A pool crawler's shell has a window at its front and another at its rear, and each needs a panel to close it. Take heights from the pool floor. The window is 198.6 mm wide at 91 mm and narrows to 172.4 mm at its top edge, at 130.3 mm, with 7.3 mm upper corners, in a gently bowed wall 2.5 mm thick. The shell's lower edge, and the deck that it is lowered onto, are at 94.5 mm; the deck's edge is notched 199 mm wide below the window, to 1.7 mm behind the wall's outer face. Three ribs stand on the deck, up to 127 mm, about 5.5 mm behind the wall's outer face, at the middle and 49 mm either side. The panel is set in place before the shell comes down, must stay put without tools, and takes pushes and bumps in sun and chlorinated water. We need 20,000 a year.

Since the shell comes down after the panel is in place, the shell itself can trap it, and no screw or clip is needed. A 2 mm flange reaches nearly 4 mm past the window behind the wall. The wall stops it from coming out. The three ribs stop it from being pushed in, but a plain hollow face would meet them too late: they stand about 4 mm behind its back, and 3.7 mm is enough to push the panel's top edge right through the window. So the panel has a rib across the hollow at 120 mm, 1.5 mm thick and standing 3.5 mm off the back of the face, which leaves 0.6 mm to the middle one of the three ribs and 0.3 mm to the outer two, where the face bows closer. Tilting in from the deck, the top edge then moves 0.6 x 35.8 / 25.5 = 0.8 mm at most, and stays in the window.

The face is 2.5 mm thick, follows the wall's bow and stands 1.2 mm proud. The flange stands on the deck, and the face's lower edge hangs in the notch and ends just above 91 mm, so the panel cannot slide down or sideways.

It is moulded in ASA for the sun. The panel is drawn straight forward out of the mould, so its edges lean 0.6 degrees and the back is hollow behind the face. The gate is on the lower edge, which faces the floor.

The part in build123d (millimetres):

```python
"""End panel."""

import math
from functools import cache
from build123d import *

WALL = 2.5
DRAFT = 1.0
PIN_DRAFT = 0.6  # the panel's edges, the hollow behind its face and the rib in it
DECK_Z = 94.5
BODY_ROWS = [(85, 171.8, 132, 153.5, 158.1, 122), (159, 170.3, 128, 151, 156.8, 112), (181, 167, 126, 148, 156.3, 106), (201, 153, 126, 138, 155.9, 98), (207.5, 141, 130, 128.5, 155.6, 90), (219, 52, 141, 50, 150.5, 30)]
TOP_Z = BODY_ROWS[-1][0]
LID_EDGE = [(105, 159, 8), (126, 185, 130), (137, 209, 20), (139, 240, 0)]  # x, z, radius
PANEL_EDGE = [(99, 91, 1), (86, 130, 7)]
PANEL_PROUD = 1.2
PANEL_RIB_Z, PANEL_RIB_H = 120, 3.5  # it meets the deck's ribs before a push takes the panel out of the window


def slope(angle):
    return math.tan(math.radians(angle))


def mirrored(half):
    """The corners of a whole outline from those on its right side."""
    return [*half, *((-x, *rest) for x, *rest in reversed(half) if x)]


def outline(corners, inset=0.0):
    """A closed outline through corners (x, y, radius), moved inward by inset."""
    points = [Vector(*c[:2]) for c in corners]
    sense = math.copysign(1, sum(a.cross(b).Z for a, b in zip(points, points[1:] + points[:1])))
    bends = []
    for k, point in enumerate(points):
        come, go = (point - points[k - 1]).normalized(), (points[(k + 1) % len(points)] - point).normalized()
        turn = math.atan2(come.cross(go).Z, come.dot(go))
        left = Vector(-(come + go).Y, (come + go).X).normalized()
        point += left * (sense * inset / math.cos(turn / 2))
        radius = max(corners[k][2] - inset * sense * math.copysign(1, turn), 0.4) if corners[k][2] else 0
        reach = radius * math.tan(abs(turn) / 2)
        bends.append((point - come * reach, point + left * math.copysign(radius / math.cos(turn / 2) - radius, turn), point + go * reach))
    edges = []
    for (start, middle, end), (following, _, _) in zip(bends, bends[1:] + bends[:1]):
        if (end - start).length > 1e-6:
            edges.append(Edge.make_three_point_arc(start, middle, end))
        edges.append(Edge.make_line(end, following))
    return Wire(edges)


def oblong(x0, x1, y0, y1, radius=0):
    return [(x1, y0, radius), (x1, y1, radius), (x0, y1, radius), (x0, y0, radius)]


def lofted(wires):
    return Solid.make_loft(list(wires), ruled=True)


def stack(corners, levels, plane=Plane.XY):
    """A drafted solid: the outline at each level (height, inset) above the plane."""
    return lofted(plane.offset(height) * outline(corners, inset) for height, inset in levels)


def drafted(corners, start, end, angle=DRAFT, inset=0.0, plane=Plane.XY):
    """The outline drawn from start to end, narrowing by the angle."""
    return stack(corners, [(start, inset), (end, inset + abs(end - start) * slope(angle))], plane)


def prism(corners, start, end, inset=0.0, plane=Plane.XY):
    return Solid.extrude(plane.offset(start) * Face(outline(corners, inset)), plane.z_dir * (end - start))


def cut(*shapes):
    add(list(shapes), mode=Mode.SUBTRACT)


ALONG_Y = Plane(origin=(0, 0, 0), x_dir=(1, 0, 0), z_dir=(0, -1, 0))  # x across, z up; heights run toward -y


def body_plan(z, front, bow_x, bow_y, side_x, side_y, inset=0.0):
    """The body seen from above: bowed ends, round corners, straight sides."""
    front, bow_y, side_x = front - inset, bow_y - inset, side_x - inset
    corner_y = bow_y - (side_x - bow_x) * 2 * (front - bow_y) / bow_x
    edges = []
    for s in (1, -1):
        at = lambda *points: [(s * x, s * y, z) for x, y in points]
        edges += [Edge.make_line(*at((side_x, -side_y), (side_x, side_y))), Edge.make_bezier(*at((side_x, side_y), (side_x, corner_y), (bow_x, bow_y)))]
        edges += [Edge.make_bezier(*at((bow_x, bow_y), (0, 2 * front - bow_y), (-bow_x, bow_y))), Edge.make_bezier(*at((-bow_x, bow_y), (-side_x, corner_y), (-side_x, side_y)))]
    return Wire(edges)


@cache
def body_form(depth=0.0, lip=0.0):
    """The body's outer shape, or the shape that lies depth under its skin; lip moves the ends out at the lids' lower edge."""
    spine = [Vector(row[1], row[0]) for row in BODY_ROWS] + [Vector(0, TOP_Z)]
    inward = [Vector(a.Y - b.Y, b.X - a.X).normalized() for a, b in zip(spine, spine[1:])]
    shifts = [Vector(-1, 0)] + [(a + b) / (1 + a.dot(b)) for a, b in zip(inward, inward[1:])]
    lips = [lip * (row[0] == LID_EDGE[0][1]) for row in BODY_ROWS]
    return lofted(
        body_plan(z + s.Y * depth, front + s.X * depth + out, bow_x - depth * 0.3, bow_y + s.X * depth + out, side_x - depth, side_y + s.X * depth / 2)
        for (z, front, bow_x, bow_y, side_x, side_y), s, out in zip(BODY_ROWS, shifts, lips)
    )


def panel_zone(inset):
    return prism(mirrored(PANEL_EDGE), 120, 200, inset, ALONG_Y)


@cache
def make_end_panel():
    with BuildPart() as panel:
        add(body_form(-PANEL_PROUD) & drafted(mirrored(PANEL_EDGE), 150, 180, PIN_DRAFT, -0.15, ALONG_Y))
        add(body_form(WALL + 0.1) & panel_zone(-4) & prism(oblong(-150, 150, -200, 0), DECK_Z, 150))  # flange behind the body's wall
        cut(body_form(WALL + 2.1), body_form(WALL - PANEL_PROUD) & drafted(mirrored(PANEL_EDGE), 150, 180, PIN_DRAFT, 2.1, ALONG_Y))
        cut(body_form(WALL - PANEL_PROUD - 0.4) & prism(oblong(-150, 150, -200, 0), 80, DECK_Z), prism(oblong(-150, 150, -200, 0), 80, PANEL_EDGE[0][1] + 0.2))
        add(drafted(oblong(-88, 88, PANEL_RIB_Z - 0.75, PANEL_RIB_Z + 0.75), 171, 150, PIN_DRAFT, plane=ALONG_Y) & (body_form(1) - body_form(WALL - PANEL_PROUD + PANEL_RIB_H)))  # rib across the hollow
    return panel.part


result = make_end_panel()
```
